We need the spar of a glider's tailplane, 100 a year. It runs the full 1,219 mm between two fins, and joins tailplane, fins and body.

The tailplane's skins have flat inner faces 42 mm apart here, and are glued to the spar. Metal angles lie above and below the tailplane at four places, and 6 mm bolts clamp them through it. With x from mid-span and y aft from the spar's centre line, the bolts are at x = ±582.5, y = ±24 for the fins. For the body they are at x = ±196.3, y = -23.1 and x = ±183.1, y = +23.1.

At 69 m/s the tailplane lifts with up to 1.3 kN, spread evenly along the span; the body's bolts hold it. The inside is closed but not dry, and the glider flies once.

The skins fix the depth at 42 mm, and the bolts largely fix the width. At 76 mm, at least 10 mm of wood remains between each 6.6 mm hole and the edge.

Such a section is far stronger than bending asks. Outside the body's bolts 413 mm overhang, which gives 1.07 N/mm x 413² / 2 = 91 N m. Through a bolt hole that is 4.5 MPa, little for spruce. A hollow or built-up spar would save some weight, but would need blocks at all four clamping places, so I keep it solid.

It is sawn from planed spruce, which glues well to the plywood skins. The eight holes are drilled in a jig, because each bolt has to meet an angle on both faces. The pattern is the same on both sides of mid-span.

CAD program (build123d, mm):

```python
"""Tail spar."""

from functools import cache
from math import cos, radians, sin, tan
from build123d import *

ply = 6  # sides, decks, lids, gussets, ribs
half_width, height = 370, 610
mid = height / 2
knee_y = 1930
taper = 16
slope, skin_in = tan(radians(taper)), ply / cos(radians(taper))
cone_front = 2425
skin_t = 3
tail_y = 2500
tail_span = 1219
tail_t = 48
tail_spar_y, tail_spar_w = 135, 76
angle_gauge = 27
angle_holes = (-24, 24)


def at(origin, x=(1, 0, 0), z=(0, 0, 1)):
    return Plane(origin, x_dir=x, z_dir=z).location


def heading(angle):
    return Vector(cos(radians(angle)), sin(radians(angle)))


def closed_in(y):
    """How far the boat tail's faces have closed in at a station behind the knee."""
    return (y - knee_y) * slope


def cone_half(half, y, skins):
    return half - closed_in(y) - skins * skin_in


cone_angle_along = (tail_y + tail_spar_y - angle_gauge * sin(radians(taper)) - cone_front) / cos(radians(taper))
CONE_SIDE = at((cone_half(half_width, cone_front, 1), cone_front, mid), heading(90 + taper), heading(taper))
cone_bolts = [(CONE_SIDE * Pos(cone_angle_along + s, 0, angle_gauge)).position for s in angle_holes]
tail_through = [(k * x, y) for k in (1, -1) for x, y in [*((p.X, p.Y - tail_y) for p in cone_bolts), *((tail_span / 2 - angle_gauge, tail_spar_y + s) for s in angle_holes)]]


@cache
def make_tail_spar():
    with BuildPart() as spar:
        Box(tail_span, tail_spar_w, tail_t - 2 * skin_t)
        with Locations(*[(x, y - tail_spar_y) for x, y in tail_through]):
            Hole(6.6 / 2)
    return spar.part


result = make_tail_spar()
```
